Needed 20,000 times a year, this cover closes the room side of an indoor tap-off box to IP4X; measure x, y and depth from the middle of the base's 130 × 152 mm rim, which has a rebate 124.6 × 145.6 mm and 2.5 mm deep. A breaker centred at x = 16 has shoulders 53.4 × 85 mm at depth 38 and a nose 53.4 × 45 mm that ends at depth 62, with its toggle in front, and two M4 screws arrive from the base at (−52, −36) and (52, 36), ending 9.8 mm deep. At x = 61.5 the base carries a gland wall about 38 mm wide with 8 mm corner radii, centred on y = −49.5 and ending at depth 38, where it is 2.2 mm thick; its M25 gland, at depth 18.5, needs 36 mm across, and a 150 N cable pull must not bend that free edge out of place.

- **Material and process:** the cover takes the knocks and surrounds live wiring, so it is flame-retardant PC-ABS, moulded with 2 mm walls in a straight-pull tool.
- **Rim:** a 2.2 mm spigot enters the rebate, so a probe meets a step and no straight gap.
- **Breaker window:** 54.4 × 46 mm leaves 0.5 mm all round the nose. It lies in a dish 12 mm deep, so the nose stands only 0.5 mm proud of the front. A 45° lead-in inside guides the cover over it.
- **Gland wall:** a notch clears the wall by 0.3 mm. At the notch's end a lip outside and two ribs inside overlap the free edge by 3 mm, and hold it against the cable. Their groove widens towards its mouth, so the cover finds the edge blind. The lip's middle is cut back to leave 36 mm for the gland.
- **Screws:** two pillars take flanged M4 brass inserts. They are cored from the front, and a rib ties each to its side wall.

The part in FreeCAD (millimetres):

```python
"""Front cover.

x and y are the brief's. The base's rim lies at z = -24.5, and depth runs from there towards -z.
"""

import math

import FreeCAD as App
import Part
from FreeCAD import Vector

WALL = 2
PLAY = 0.3
DRAFT, FINE = 1, 0.6  # degrees: walls; ribs and bores
INSIDE_R = 0.6
FAR = 90  # beyond every piece
HALF_X = 62
SEAM_Z = -24.5
RIM_X = 65
RIM_Y = 76
RIM_R = 3.5
DECK_Z = 9
ENTRY_Y = -49.5
ENTRY_Z = -43
ENTRY_HALF = 19.5
ENTRY_T = 3
ENTRY_R = 8
COVER_X, COVER_Y, COVER_RIM_Z, FRONT_Z = 62, 72.5, -27.5, -86
SHADOW = 0.6
SPIGOT_H = 2.2
WINDOW, WINDOW_Z = (54.4, 46), -74  # three modules to DIN 43880; a nose only 60 above its rail (here 68) still passes by 4.5
DISH_MARGIN, DISH_DRAFT = 3, 3
LIP_W, LIP_H, LIP_RIB_X, GLAND_ROOM = 21, 3.3, 55.5, 36  # lip and ribs over the gland's wall, clear of an M25 gland
LIP_GROOVE = [(1.35, 0), (1.4, 2.1), (2.3, LIP_H)]  # half of the groove between them, with its lead-in
COVER_SCREWS = [(-52, -36), (52, 36)]
CLEAR_D = 4.5
PILLAR_D, PILLAR_CORE, PILLAR_HOLE = 11.5, 7.5, 13
INSERT_D = 5.6
INSERT_L = 6
FLANGE_T = 0.8
BREAKER_X = 16


def rectangle(x0, x1, y0, y1, z, r=0):
    """A rectangular wire at the level z, between its edges, with corners of radius r."""
    if not r:
        corners = [(x0, y0), (x1, y0), (x1, y1), (x0, y1), (x0, y0)]
        return Part.makePolygon([Vector(x, y, z) for x, y in corners])
    centres = [(x1 - r, y1 - r), (x0 + r, y1 - r), (x0 + r, y0 + r), (x1 - r, y0 + r)]
    arcs = [
        Part.makeCircle(r, Vector(x, y, z), Vector(0, 0, 1), 90 * i, 90 * i + 90)
        for i, (x, y) in enumerate(centres)
    ]
    edges = []
    for arc, following in zip(arcs, arcs[1:] + arcs[:1]):
        edges += [arc, Part.makeLine(arc.Vertexes[-1].Point, following.Vertexes[0].Point)]
    return Part.Wire(edges)


def block(x0, x1, y0, y1, start, end, draft=DRAFT, r=0):
    """A drafted block or pocket, which narrows from the level start to the level end."""
    x0, x1 = sorted((x0, x1))
    inset = abs(end - start) * math.tan(math.radians(draft))
    wide = rectangle(x0, x1, y0, y1, start, r)
    narrow = rectangle(x0 + inset, x1 - inset, y0 + inset, y1 - inset, end, r - inset if r else 0)
    return Part.makeLoft([wide, narrow], True, True)


def boss(places, d, start, end, draft=FINE):
    """Drafted round bosses or holes."""
    height, direction = abs(end - start), Vector(0, 0, end - start)
    if not draft:
        return [Part.makeCylinder(d / 2, height, Vector(x, y, start), direction) for x, y in places]
    end_r = d / 2 - height * math.tan(math.radians(draft))
    return [Part.makeCone(d / 2, end_r, height, Vector(x, y, start), direction) for x, y in places]


def fillet_level(shape, z, r):
    """Rounds the edges that lie at the level z."""
    return shape.makeFillet(r, [e for e in shape.Edges if abs(e.CenterOfMass.z - z) < 0.01])


def both_sides(half):
    return [(-y, z) for y, z in reversed(half)] + half


def entry_notch():
    """The notch that the gland's wall fills in the cover."""
    half, top = ENTRY_HALF + PLAY, ENTRY_Z - ENTRY_HALF - PLAY
    narrow = half - (DECK_Z - top) * math.tan(math.radians(FINE))
    corners = [(-half, DECK_Z), (-narrow, top), (narrow, top), (half, DECK_Z), (-half, DECK_Z)]
    outline = Part.makePolygon([Vector(0, ENTRY_Y + y, z) for y, z in corners])
    notch = Part.Face(outline).extrude(Vector(FAR, 0, 0))
    edges = [e for e in notch.Edges if e.BoundBox.ZMax < top + 0.1 and e.BoundBox.XLength > 1]
    return notch.makeFillet(ENTRY_R + PLAY, edges)


def window_block(margin, start, end, draft, r):
    """A pocket round the breaker's window."""
    x, y = (size / 2 + margin for size in WINDOW)
    return block(BREAKER_X - x, BREAKER_X + x, -y, y, start, end, draft, r)


def cover_outside():
    """The front cover before it is hollowed; its screw pillars are cored from the front."""
    body = block(-COVER_X, COVER_X, -COVER_Y, COVER_Y, SEAM_Z, FRONT_Z, r=2.5)
    body = fillet_level(body, FRONT_Z, 1.5)
    spigot = block(-COVER_X, COVER_X, -COVER_Y, COVER_Y, SEAM_Z, SEAM_Z + SPIGOT_H, r=2.5)
    # The rim seats on a land, which leaves a shadow line at the seam
    rim = block(-RIM_X, RIM_X, -RIM_Y, RIM_Y, SEAM_Z - SHADOW, COVER_RIM_Z, r=RIM_R)
    land = block(1 - RIM_X, RIM_X - 1, 1 - RIM_Y, RIM_Y - 1, SEAM_Z - SHADOW, SEAM_Z, r=RIM_R - 1)
    outside = body.fuse([spigot, rim, land]).removeSplitter()
    cores = boss(COVER_SCREWS, PILLAR_CORE, FRONT_Z, SEAM_Z - PILLAR_HOLE - WALL)
    dish = window_block(DISH_MARGIN, FRONT_Z, WINDOW_Z, DISH_DRAFT, DISH_MARGIN)
    return outside.cut(cores + [dish])


x, y = COVER_X - WALL, COVER_Y - WALL
room = block(-x, x, -y, y, SEAM_Z + SPIGOT_H, FRONT_Z + WALL, r=2)
room = fillet_level(room, FRONT_Z + WALL, INSIDE_R)
room = room.cut(window_block(DISH_MARGIN + WALL, FRONT_Z, WINDOW_Z + WALL, DISH_DRAFT, DISH_MARGIN + WALL))
room = room.cut(boss(COVER_SCREWS, PILLAR_D, FRONT_Z + WALL, SEAM_Z - FLANGE_T))
for side, (x, y) in zip((-1, 1), COVER_SCREWS):  # a rib ties each pillar to its wall
    room = room.cut(block(x, side * COVER_X, y - 1.1, y + 1.1, FRONT_Z + WALL, SEAM_Z - PILLAR_HOLE, FINE))

cover = cover_outside().cut(room)
cover = cover.cut(boss(COVER_SCREWS, INSERT_D, SEAM_Z, SEAM_Z - FLANGE_T - INSERT_L - 1, 0))
cover = cover.cut(boss(COVER_SCREWS, CLEAR_D + 0.2, SEAM_Z, SEAM_Z - PILLAR_HOLE))
# Window with a lead-in for the breaker's nose; notch for the gland's wall
cover = cover.cut(window_block(0, WINDOW_Z, WINDOW_Z + WALL, 0, 0))
cover = cover.cut(window_block(1, WINDOW_Z + WALL, WINDOW_Z + 1, 45, 0))
cover = cover.cut(entry_notch())

# A lip outside and two ribs inside hold the free edge of that wall against the cable's pull
x, top, half = HALF_X - WALL + ENTRY_T / 2, ENTRY_Z - ENTRY_HALF - PLAY, LIP_W / 2
pieces = []
for end in (top - WALL, top + LIP_H):
    pieces.append(block(x - 1, RIM_X, ENTRY_Y - half, ENTRY_Y + half, top, end))
for y in (ENTRY_Y - half, ENTRY_Y + half - WALL):
    pieces.append(block(LIP_RIB_X, x - 1, y, y + WALL, FRONT_Z + WALL, top + LIP_H, draft=FINE))
points = [Vector(x + across, 0, top + up) for across, up in both_sides(LIP_GROOVE)]
groove = Part.Face(Part.makePolygon(points + points[:1])).extrude(Vector(0, -FAR, 0))
gland = Part.makeCylinder(GLAND_ROOM / 2, FAR, Vector(x - FAR / 2, ENTRY_Y, ENTRY_Z), Vector(1, 0, 0))
lip = pieces[0].fuse(pieces[1:]).cut([groove, gland])

result = cover.fuse(lip).removeSplitter()
Part.show(result)
```
